Electron-microscope specimens sit on small pin stubs while a coater covers them with gold. This part holds the stubs.

- At least 10 stubs, with pins of 3.2 mm and round heads of 12.7 mm. Tweezers must get between the heads.
- It sits on a hexagonal spacer, 20 mm across flats and 7 mm high. An M4 threaded rod stands 5.5 mm out of the spacer's middle.
- The user takes it off by hand, without tools.
- Around it is a dish of 74 mm bore, whose floor lies 7 mm below the seat and whose wall rises 14 mm above the seat.
- The seat can be set from 29.5 to 64.5 mm below the gold source. The face under the stubs must reach every distance from 25 to 50 mm.
- For cleaning, the part is fed through rod and spacer with up to 3 kV, and ions strike it. What they knock off may land on specimens.
- Vacuum, argon plasma.
- 100 a year.

The part has to conduct, stay clean in vacuum and hold ten or more stubs inside a 74 mm dish. A turned disc of 6061 does this. It is coated with gold, so that what ions knock off during cleaning is the metal the specimens are about to receive.

Two rings of six holes hold twelve stubs, at radii of 16 and 28 mm and turned 30° to each other. The closest pitch is 16 mm, which leaves 3.3 mm between heads for tweezers. The inner pins also pass outside the spacer, whose corners reach 11.5 mm. The outer heads reach 34.35 mm, so a 69 mm disc carries them and keeps 2.5 mm from the dish.

The holes are 3.3 mm, an easy fit for the pins, and go right through.

At 10 mm thick, the face travels from 19.5 to 54.5 mm below the gold, which covers the range asked. The thickness also leaves 2 mm of metal above the blind M4 hole. That thread is the only fixing, so the disc unscrews by hand. Fingers can't grip its edge at first, because the dish's wall stands 4 mm above the disc's face and the gap is only 2.5 mm. The user turns it by two empty stubs in opposite outer holes. Once off the thread, it rests on the rod's end with its face 1.5 mm above the wall; pressed down at one side, it tips up at the other and can be taken by the edge.

The model, in build123d:

```python
"""Stub disc."""

from build123d import *

PITCH = {3: 0.5, 4: 0.7, 5: 0.8, 6: 1}
ROD_D = 4
DISC_D, DISC_H, DISC_TAP, STUB_HOLE, STUB_RINGS = 69, 10, 6.6, 3.3, ((16, 0), (28, 30))  # for 1/8 inch stub pins
UP = (Align.CENTER, Align.CENTER, Align.MIN)
CUT = Mode.SUBTRACT


def rod(d, z0, z1, mode=Mode.ADD):
    with Locations((0, 0, z0)):
        Cylinder(d / 2, z1 - z0, align=UP, mode=mode)


def rims(piece, d, *heights):
    """The circular edges of that diameter at those heights."""
    return [e for e in piece.edges().filter_by(GeomType.CIRCLE)
            if abs(2 * e.radius - d) < 1e-3 and any(abs(e.arc_center.Z - z) < 1e-3 for z in heights)]


def tapped(m, depth):
    """A blind coarse thread from z = 0 upward, drilled two pitches deeper."""
    rod(m, 0, depth, CUT)
    rod(m - PITCH[m], 0, depth + 2 * PITCH[m], CUT)


with BuildPart() as disc:
    rod(DISC_D, 0, DISC_H)
    chamfer(rims(disc, DISC_D, 0, DISC_H), 0.8)
    for radius, start in STUB_RINGS:
        with PolarLocations(radius, 6, start):
            Hole(STUB_HOLE / 2)
    tapped(ROD_D, DISC_TAP)

result = disc.part
```
